This part is the body of a small indoor crawler robot, ten a year, and also the board on which pupils mount a relay and cells: 30 g, with bare pins on a 2.54 mm grid, in an area 25 by 18 mm that starts 6 mm behind the front pivot. Measured back from that pivot along the centreline, it holds M2 studs at 45.68 and 73.68 mm for a servo above, whose 3.9 mm shaft passes down at 54.18 mm to a 6 mm horn hub; the pivot itself is a 3.0 mm steel journal, turning 32° each way, with 2.0 mm between the faces above and below the board. Two upright 2 mm screws swing through the board's level on a 9 mm radius about the shaft, 32° each side of square, and should be stopped before 40°; a stalled servo puts 0.13 N m on the studs and 2.4 N sideways on the pivot.

Bare pins call for an insulator, so the board is phenolic laminate. At 1.6 mm thick it leaves the pivot 0.4 mm of end play. A grid of 1.0 mm holes covers it, with the pivot on a grid point and both stud holes within 0.05 mm of one.

The pivot hole is 3.1 mm for a running fit, the stud holes are 2.2 mm, and a 7.0 mm hole clears the shaft and hub. Grid holes that would leave less than 0.45 mm of web beside these are omitted.

Two notches make room for the swinging screws. At 32° a screw's inner side is 9 × cos 32° − 1 = 6.6 mm from the centreline. The waist's edge is at 6.2 mm, so the screw clears it by 0.4 mm and touches at 37°. The servo bridges the 12.4 mm waist between its studs.

The grid is drilled before the outline is routed, because the edges run through rows of holes and a drill would wander in a half hole.

The model, in CadQuery:

```python
"""Chassis. The origin is on the underside, in the middle of the front edge. x runs to the rear, and the pivot is at x = 7.62."""

import math

import cadquery as cq

GRID, GRID_HOLE_D = 2.54, 1.0
COLUMNS, ROWS = 34, 8
BOARD_L, BOARD_W, BOARD_T = COLUMNS * GRID, ROWS * GRID, 1.6
NOTCH_FROM, NOTCH_TO = 55.0, 29 * GRID
WAIST = 12.4
NOTCH_R = 1.0  # root radius of the notches
M2_CLEAR_D = 2.2
HUB_HOLE_D = 7.0  # clears the servo's shaft and the drive horn's hub
PIVOT_HOLE_D = 3.1  # the pivot sleeve turns in it
LEAST_WEB = 0.45  # between a grid hole and a larger hole
PIVOT_X, SHAFT_X = 3 * GRID, 61.8
CASE_L = 22.5
CASE_W = 11.5
CASE_X = (CASE_L - CASE_W) / 2
LUG_PITCH = 28.0
STUD_XS = [SHAFT_X + CASE_X + side * LUG_PITCH / 2 for side in (-1, 1)]
CHASSIS_HOLES = [(PIVOT_X, PIVOT_HOLE_D), (SHAFT_X, HUB_HOLE_D), *[(x, M2_CLEAR_D) for x in STUD_XS]]


def grid_holes():
    """The centres of the board's holes, with those that its edges halve."""
    def in_notch(x, y):
        return NOTCH_FROM < x < NOTCH_TO - GRID / 2 and abs(y) > WAIST / 2

    def crowded(x, y):
        return any(math.hypot(x - at, y) < (d + GRID_HOLE_D) / 2 + LEAST_WEB for at, d in CHASSIS_HOLES)

    places = [(i * GRID, j * GRID - BOARD_W / 2) for j in range(ROWS + 1) for i in range(COLUMNS + 1)]
    return [p for p in places if not in_notch(*p) and not crowded(*p)]


notches = (
    cq.Workplane("XY")
    .pushPoints([((NOTCH_FROM + NOTCH_TO) / 2, side * BOARD_W / 2) for side in (-1, 1)])
    .rect(NOTCH_TO - NOTCH_FROM, BOARD_W - WAIST)
    .extrude(BOARD_T)
    .edges("|Z")
    .fillet(NOTCH_R)
)

holes = cq.Workplane("XY").pushPoints(grid_holes()).circle(GRID_HOLE_D / 2).extrude(BOARD_T)

chassis = (
    cq.Workplane("XY")
    .box(BOARD_L, BOARD_W, BOARD_T, centered=(False, True, False))
    .cut(notches)
    .cut(holes)
)
for x, d in CHASSIS_HOLES:
    chassis = chassis.cut(cq.Workplane("XY").center(x, 0).circle(d / 2).extrude(BOARD_T))

result = chassis
```
